A floor-mounted lifting arm turns by hand about its column and is parked by a caliper. This part is the fixed ring that the caliper grips.
- It lies on a housing of 228.6 mm diameter with six M6 threads on a 190 mm circle. A shaft seal of 140 mm diameter in the middle must stay free.
- Two 32 mm pads grip it, centred 193 mm from the axis. The caliper's throat ends at 218 mm.
- A stop peg turns with the arm and sweeps past the ring's edge, 215.7 mm from the axis at its nearest.
- The pads clamp with 3.1 kN on springs and up to 8 kN with air, for 1.1 kN m.
- One pad is fixed and stands 0.2 mm clear, so the ring must give that much.
- Bolt ends sweep 7.5 mm above the housing, 98 mm from the axis.
- Wet glass dust; long spells parked.
- 80 a year.

The pads reach out to 209 mm from the axis and the throat ends at 218, so I make the ring 424 mm across, which leaves 6 mm to the throat and 3.7 mm to the stop peg. The 166 mm hole clears the seal.

It is 6 mm thick. A strip 100 mm wide, overhanging 79 mm from the housing's edge, bends 0.2 mm under about 0.4 kN. That is little of the 3.1 kN spring force, so both pads grip.

Bolt ends pass 7.5 mm above the housing, so the six M6 screws are countersunk flush. At full torque each carries 1.1 kN m / 0.095 m / 6 = 1.9 kN. The one caliper also pushes the ring sideways with 1.1 kN m / 0.193 m = 5.7 kN, which adds up to 1 kN a screw, so the worst carries 2.9 kN. An M6 of class 8.8 shears at over 9 kN, so they hold.

Paint would foul the pads and bare mild steel would rust under them, so the material is 420 stainless. The blank is laser-cut, then ground on both faces, because the fixed pad's gap is only 0.2 mm.

CAD program (CadQuery, mm):

```python
"""Slew disc."""

import cadquery as cq

CLEAR = {6: 6.6}

SLEW_DISC_D = 424
DISC_T = 6

result = (
    cq.Workplane("XY")
    .circle(SLEW_DISC_D / 2)
    .circle(166 / 2)
    .extrude(DISC_T)
)

# Clearance holes along z for ISO 10642 heads, flush with the face at top.
result = (
    result.faces(">Z")
    .workplane(origin=(0, 0, DISC_T))
    .polarArray(190 / 2, 30, 360, 6)
    .cskHole(CLEAR[6], 2.24 * 6, 90)
)
```
